This is the body of a carrier for bare chips. It holds ten nested trays and a cover, 0.77 N in all, pressed shut until the user takes them out. Heights are from the stack's underside.

- Stack: 50.8 mm square, 29.4 mm high, ±0.5 mm.
- Underside: flat rim round a central recess, 46 mm square and 1.49 mm deep. A ramp 7.4 mm wide fills part of one recess side, 10 mm off its middle.
- Top: flat field, 45 mm square, at 29.4 mm.
- Tray middles must carry no clamp load.
- Clamp: three times the stack's weight after six weeks.
- Holds against a 20 N pull. Loads and releases by hand under 20 N, any way round.
- Middle 20 mm square of the top visible.
- Under 20 g, within 65 x 65 x 40 mm.
- Static-dissipative, washable, -20 to 60 °C.
- 50,000 a year, with no assembly work.

With nobody to fit springs, everything that moves is moulded in one piece with the shell. Static-dissipative polypropylene stands the steady bending, and 1.8 mm walls keep the box near 15 g.

Two floor leaves, 18 mm long, press up under the side rims. The stack bends each by 2 mm, for about 10 N together when new, which leaves a reserve for creep. Half a millimetre of stack height changes that by only a quarter.

The roof's inside is drafted, so two level rails, 21.3 mm off the middle, take the top field's edges. A window 25 mm wide shows the top between them, and a sprung tab presses at its rear.

Friction holds only about 6 N. A square hook, 1.45 mm high, therefore rises into the recess at the rear middle, clear of the ramp in any orientation. A finger hole in the back wall reaches its tail, and also lets mould steel form the hook's face.

The part in build123d (millimetres):

```python
"""Box. Here z = 0 is the box's own underside; the stack's underside lies at STACK_Z, 3.2 above it."""

from math import radians, tan
from build123d import *

TRAYS = 10
TRAY = 50.8
TRAY_H = 4
RIM_H = 2.54
FIELD = 45.7
NEST_PLAY = 0.15
RECESS = FIELD + 2 * NEST_PLAY
WIDTH, DEPTH, HEIGHT, WALL, FLOOR = 56.12, 56, 34.98, 1.8, 2
DRAFT, OPENING_DRAFT, SHUT_DRAFT = 0.5, 2, 3
OUTER_R, INNER_R, LIP_R = 1.1, 0.5, 0.7
FRONT, BACK = -DEPTH / 2, DEPTH / 2 - WALL  # BACK: the face that stops the stack
SIDE, ROOF = WIDTH / 2 - WALL, HEIGHT - WALL  # the inside at the mouth
NOTCH_R, NOTCH_CORNER, ROOF_NOTCH_D, FLOOR_NOTCH_D = 12, 2, 9, 11.5
NOTCHES = [(0, FRONT + FLOOR_NOTCH_D - NOTCH_R, 0), (0, FRONT + ROOF_NOTCH_D - NOTCH_R, HEIGHT)]
WINDOW_W, WINDOW_FRONT, WINDOW_BACK, WINDOW_BOW, WINDOW_R = 25, -14, 16.5, 1.5, 2.5
SLIT = 1.3
STACK_Y, STACK_Z = BACK - TRAY / 2, 3.2
COVER_Z = STACK_Z + TRAYS * RIM_H
RAIL_X, RAIL_R, RAIL_Z = 21.3, 0.6, COVER_Z + TRAY_H
RAIL_NOSE, RAIL_RAMP = -26, 6
TAB_W, TAB_L, TAB_NOSE, TAB_R = 5.6, 9, 1, 1
TOE_W, TOE_RAMP, TOE_LAND, TOE_PRELOAD = 2.4, 1.5, 0.5, 0.3
TAB_TIP = WINDOW_BACK - TAB_NOSE
TAB_X = (TAB_W + SLIT) / 2
TOE_Z, HEEL = RAIL_Z - TOE_PRELOAD, TAB_TIP + TOE_RAMP + TOE_LAND
PORT_W, PORT_H, PORT_Z = 3, 1.5, 32.9  # the toe's heel is moulded through the back wall
LEAF_L, LEAF_LAND, LEAF_EDGE, LEAF_TIP_W, LEAF_TIP_T, CREST_R = 18, 2, 24.7, 5, 1.8, 3
PRELOAD = 2  # the leaves stand as moulded: the stack bends each this far, with about 5 N
LEAF_ROOT, LEAF_TIP, LEAF_TOP = STACK_Y - LEAF_L, STACK_Y + LEAF_LAND, STACK_Z + PRELOAD
PAD, PAD_L, PAD_RAMP = 2.35, 5, 3  # thickens the root, and with the rear floor stops the stack in a knock
SPINE_W, SPINE_LIFT, SPINE_RAMP = 20, 0.3, 9  # the floor between the leaves is relieved underneath, as it sags with them
INNER_END, INNER_END_R, OUTER_END_R = -10, 1.5, 3  # the openings end wide and round, so that the roots last
OPENING_H, SLIDE_STEP = LEAF_TOP + 0.5, 0.05  # the openings run out in the walls with a small step
LEAF_X = SPINE_W / 2 + INNER_END_R
CATCH_L, CATCH_W, CATCH_H, CATCH_PLAY = 14, 9, 1.45, 0.5
HOOK_LAND, HOOK_SLOPE, HOOK_R, TAIL_T = 0.8, 28, 1, 0.9
HOOK_Y, HOOK_Z = STACK_Y + RECESS / 2 - CATCH_PLAY, STACK_Z + CATCH_H
CATCH_ROOT, CATCH_X = HOOK_Y - CATCH_L, (CATCH_W + SLIT) / 2
FINGER_W, FINGER_H, FINGER_R = 15, 11, 2.5  # a fingertip in the back wall presses the catch's tail down


def slope(angle):
    return tan(radians(angle))


def lean(y):
    """How far the draft has drawn a wall in at y."""
    return (y - FRONT) * slope(DRAFT)


def make_room():
    """The inside of the box: a 2-inch waffle nest with 0.4 of play a side at the back."""
    with BuildPart() as room:
        with BuildSketch(Plane.XZ.offset(-FRONT)):
            with Locations((0, FLOOR)):
                Rectangle(2 * SIDE, ROOF - FLOOR, align=(Align.CENTER, Align.MIN))
        extrude(amount=FRONT - BACK, taper=DRAFT)
        fillet(room.edges() - room.edges().group_by(Axis.Y)[0], INNER_R)
    return room.part


def make_floor_openings():
    """What frees the leaves and the catch from below."""
    spine, run_out = SPINE_W / 2, OPENING_H * slope(OPENING_DRAFT) + SLIDE_STEP
    with BuildPart() as openings:
        # Round the leaves and beside the catch
        with BuildSketch() as plan:
            wall = SIDE + run_out
            Polygon((spine, INNER_END), (spine + 2 * INNER_END_R, INNER_END), (LEAF_EDGE - LEAF_TIP_W, LEAF_TIP), (LEAF_EDGE, LEAF_TIP),
                    (LEAF_EDGE, STACK_Y - LEAF_LAND), (wall - 3 * OUTER_END_R, LEAF_ROOT), (wall - lean(LEAF_ROOT), LEAF_ROOT),
                    (wall - lean(BACK), BACK + run_out), (spine, BACK + run_out), align=None)
            fillet(plan.vertices().group_by(Axis.X)[0] + plan.vertices().group_by(Axis.X)[1], INNER_END_R)
            fillet(plan.vertices().group_by(Axis.Y)[0], OUTER_END_R)
            SlotCenterPoint((CATCH_X, (CATCH_ROOT + DEPTH / 2) / 2), (CATCH_X, CATCH_ROOT), SLIT)
        extrude(amount=OPENING_H, taper=OPENING_DRAFT)
        # Under a leaf
        with BuildSketch(Plane.YZ.offset(LEAF_X)):
            with BuildLine():
                under_tip = (LEAF_TIP + run_out, LEAF_TOP - LEAF_TIP_T)
                TangentArc((LEAF_ROOT, 0), under_tip, tangent=(SPINE_RAMP, SPINE_LIFT))
                Polyline(under_tip, (LEAF_TIP + run_out, 0), (LEAF_ROOT, 0))
            make_face()
        extrude(amount=LEAF_EDGE + SLIT / 2 - LEAF_X)
        # Under the floor between the leaves, and under the catch
        with BuildSketch(Plane.YZ):
            Polygon((LEAF_ROOT, 0), (BACK, 0), (CATCH_ROOT, SPINE_LIFT), (LEAF_ROOT + SPINE_RAMP, SPINE_LIFT), align=None)
        extrude(amount=LEAF_X)
        with BuildSketch(Plane.YZ):
            Polygon((CATCH_ROOT, 0), (DEPTH / 2, 0), (DEPTH / 2, STACK_Z - TAIL_T), (CATCH_ROOT, SPINE_LIFT), align=None)
        extrude(amount=CATCH_X)
        mirror(about=Plane.YZ)
    return openings.part


def make_ports():
    """The openings in the back wall: the finger hole, which runs in to the hook's face, and the port behind the toe."""
    with BuildPart() as ports:
        reach = DEPTH / 2 - HOOK_Y
        with BuildSketch(Plane.XZ.offset(-DEPTH / 2)):
            with Locations((0, STACK_Z - reach * slope(OPENING_DRAFT))):
                RectangleRounded(FINGER_W, FINGER_H, FINGER_R, align=(Align.CENTER, Align.MIN))
        extrude(amount=reach, taper=OPENING_DRAFT)
        reach = DEPTH / 2 - HEEL
        flare, rise = reach * slope(SHUT_DRAFT), reach * slope(DRAFT)
        with Locations((0, HEEL, PORT_Z + rise)):
            Wedge(PORT_W, reach, PORT_H, -flare, -flare, PORT_W + flare, PORT_H + rise, align=(Align.CENTER, Align.MIN, Align.MAX))
    return ports.part


with BuildPart() as box:
    # Shell: the sides and roof are drafted, the underside stands level
    back = lean(DEPTH / 2)
    Wedge(WIDTH, DEPTH, HEIGHT, back, 0, WIDTH - back, HEIGHT - back, align=(Align.CENTER, Align.CENTER, Align.MIN))
    fillet(box.edges() - box.edges().group_by(Axis.Y)[0], OUTER_R)
    add(make_room(), mode=Mode.SUBTRACT)

    # Finger notches in roof and floor, and the rounded lip of the mouth
    with Locations(*NOTCHES):
        Cylinder(NOTCH_R, HEIGHT / 2, mode=Mode.SUBTRACT)
    fillet(box.edges().filter_by(Axis.Z).group_by(Axis.Y)[0].filter_by_position(Axis.X, -NOTCH_R, NOTCH_R), NOTCH_CORNER)
    lip = [edge for face in box.faces().filter_by_position(Axis.Y, FRONT - 1, FRONT + FLOOR_NOTCH_D + 1) for edge in face.edges()]
    fillet([edge for edge in lip if lip.count(edge) == 1], LIP_R)

    # Roof window, with the tab at its rear edge
    with BuildSketch(Plane.XY.offset(HEIGHT)) as window:
        with BuildLine():
            side = WINDOW_W / 2
            Polyline((side, WINDOW_FRONT), (side, WINDOW_BACK), (-side, WINDOW_BACK), (-side, WINDOW_FRONT))
            ThreePointArc((-side, WINDOW_FRONT), (0, WINDOW_FRONT + WINDOW_BOW), (side, WINDOW_FRONT))
        make_face()
        fillet(window.vertices(), WINDOW_R)
        with Locations((-TAB_X, WINDOW_BACK), (TAB_X, WINDOW_BACK)):
            SlotOverall(2 * TAB_L, SLIT, rotation=90)
        with Locations((0, TAB_TIP)):
            RectangleRounded(TAB_W, TAB_L, TAB_R, align=(Align.CENTER, Align.MIN), mode=Mode.SUBTRACT)
    extrude(amount=-WALL - 1, taper=OPENING_DRAFT, mode=Mode.SUBTRACT)

    # The tab's toe
    with BuildSketch(Plane.YZ):
        Polygon((TAB_TIP, ROOF), (TAB_TIP, ROOF - lean(TAB_TIP)), (TAB_TIP + TOE_RAMP, TOE_Z), (HEEL, TOE_Z), (HEEL, ROOF), align=None)
    extrude(amount=TOE_W / 2, both=True)

    # Rails with tapered noses
    for x in -RAIL_X, RAIL_X:
        with BuildSketch(Plane.XY.offset(RAIL_Z + RAIL_R)):
            Polygon((x, RAIL_NOSE), (x + RAIL_R, RAIL_NOSE + RAIL_RAMP), (x + RAIL_R, BACK), (x, BACK), align=None)
        revolve(axis=Axis((x, 0, RAIL_Z + RAIL_R), (0, 1, 0)))

    # The leaves' backs: each grows out of a pad, and is bowed so that the stack presses it flat
    start, end, crest = LEAF_ROOT - PAD_L, LEAF_TIP + SLIT, (STACK_Y, LEAF_TOP)
    pad, root = [(y, PAD + lean(y)) for y in (start + PAD_RAMP, LEAF_ROOT)]
    with BuildSketch(Plane.YZ.offset((LEAF_X + SIDE) / 2), Plane.YZ.offset(-(LEAF_X + SIDE) / 2)) as leaf:
        with BuildLine():
            Polyline(crest, (end, LEAF_TOP), (end, FLOOR), (start, FLOOR), pad, root)
            TangentArc(root, crest, tangent=(1, slope(DRAFT)))
        make_face()
        fillet(leaf.vertices().sort_by_distance(crest)[0], CREST_R)
    extrude(amount=(SIDE - LEAF_X) / 2, both=True)

    # The catch's back, with a short ramp up to the hook. The hook stands above the root, so that a pull draws it in deeper
    crest, ramp = (HOOK_Y - HOOK_LAND, HOOK_Z), CATCH_H / slope(HOOK_SLOPE)
    with BuildSketch(Plane.YZ) as catch:
        Polygon((CATCH_ROOT, FLOOR + lean(CATCH_ROOT)), (CATCH_ROOT, FLOOR), (BACK, FLOOR), (BACK, HOOK_Z), crest,
                (HOOK_Y - HOOK_LAND - ramp, STACK_Z), align=None)
        fillet(catch.vertices().sort_by_distance(crest)[0], HOOK_R)
    extrude(amount=CATCH_X, both=True)

    # The openings cut leaves, catch and hook to shape
    add([make_floor_openings(), make_ports()], mode=Mode.SUBTRACT)

result = box.part
```
